Low-voltage winding for one limb of an oil-cooled transformer: 231 V, 1,443 A, with 12.83 V induced in each turn. Radii count from the limb's axis.

- Inside: an insulating tube of 113 mm radius, flattened at the front to 107.7 mm from the axis. At the front a copper bar, 63.5 × 9.5 mm, stands with its back 108 mm from the axis; the winding starts on it.
- Outside: a paper cylinder of 156.5 mm bore radius. The winding ends on a second bar of the same size, at the front, which must not stand proud of it.
- Oil must pass both faces, with at least 5 mm of room.
- End rings are 576 mm apart; spacers between them and the winding keep the oil's way open.
- The high-voltage winding outside is 520 mm tall, centred at the same height.
- Current density below 3 A/mm².
- A short circuit pushes the winding inward.
- 900 a year.

231 / 12.83 gives 18 turns. For so few turns at 1,443 A, copper foil nearly as wide as the coil is tall is simplest: each turn is one layer. Foil of 540 × 1 mm runs at 2.7 A/mm². It is wound with epoxy-dotted paper, which the oven cures into one block against the inward push.

The block is 560 mm tall, which leaves 8 mm for spacers at each end. Foil and paper build up 20 mm. A 5 mm oil duct lies a third of the way out, where the leakage field is still weak, so the radii are 125.5 and 150.5 mm. That leaves 6 mm to the paper cylinder. Twenty-two pressboard sticks, 5 × 7 mm and 560 mm tall, are wound in after the sixth turn. They hold the duct open and pass the outer turns' inward push to the inner ones; they are separate parts, and the model leaves their room empty.

The duct stops across an 80 mm width at the front, where the bars are. The inside is flattened there to lie on the first bar. The second sits in a 9.5 mm recess, and its corners stay within the coil's outside.

The model, in CadQuery:

```python
"""LV coil."""

import math

import cadquery as cq

COIL_DUCT = 5
MAT_PAPER = 0.3
CORE_TUBE_R, CORE_TUBE_FLAT = (111, 113), 5.3  # it drops over the limb with 1 of play, and is flattened under the start bar
LV_BUILD, LV_CROSSOVER = 20, 80  # foil and paper of all turns; the width between the bars where the foil crosses its duct
LV_R = (125.5, 125.5 + LV_BUILD + COIL_DUCT)
LV_DUCT_R = LV_R[0] + LV_BUILD / 3
LV_H = 560
BAR_W = 63.5
BAR_T = 9.525
START_R = CORE_TUBE_R[1] - CORE_TUBE_FLAT + MAT_PAPER
FINISH_R = START_R + BAR_T + LV_BUILD  # the finish bar's edges stay within the foil's outside


def flattened(radius, flat):
    """A disc with a flat toward -y, so far from its centre."""
    x = math.sqrt(radius**2 - flat**2)
    return cq.Workplane("XY").moveTo(x, -flat).threePointArc((0, radius), (-x, -flat)).close()


duct = (
    cq.Workplane("XY")
    .circle(LV_DUCT_R + COIL_DUCT)
    .circle(LV_DUCT_R)
    .extrude(LV_H)
    .cut(
        cq.Workplane("XY", origin=(0, -LV_R[1], 0))
        .box(LV_CROSSOVER, LV_R[1], LV_H, centered=(True, False, False))
    )
)

# the bar welded to the foil's outer end lies here
finish_bar = cq.Workplane("XY", origin=(0, -FINISH_R - BAR_T, 0)).box(
    BAR_W, 2 * BAR_T, LV_H, centered=(True, True, False)
)

result = (
    flattened(LV_R[1], FINISH_R + BAR_T)
    .extrude(LV_H)
    .cut(flattened(LV_R[0], START_R + BAR_T).extrude(LV_H))
    .cut(duct)
    .cut(finish_bar)
)
```
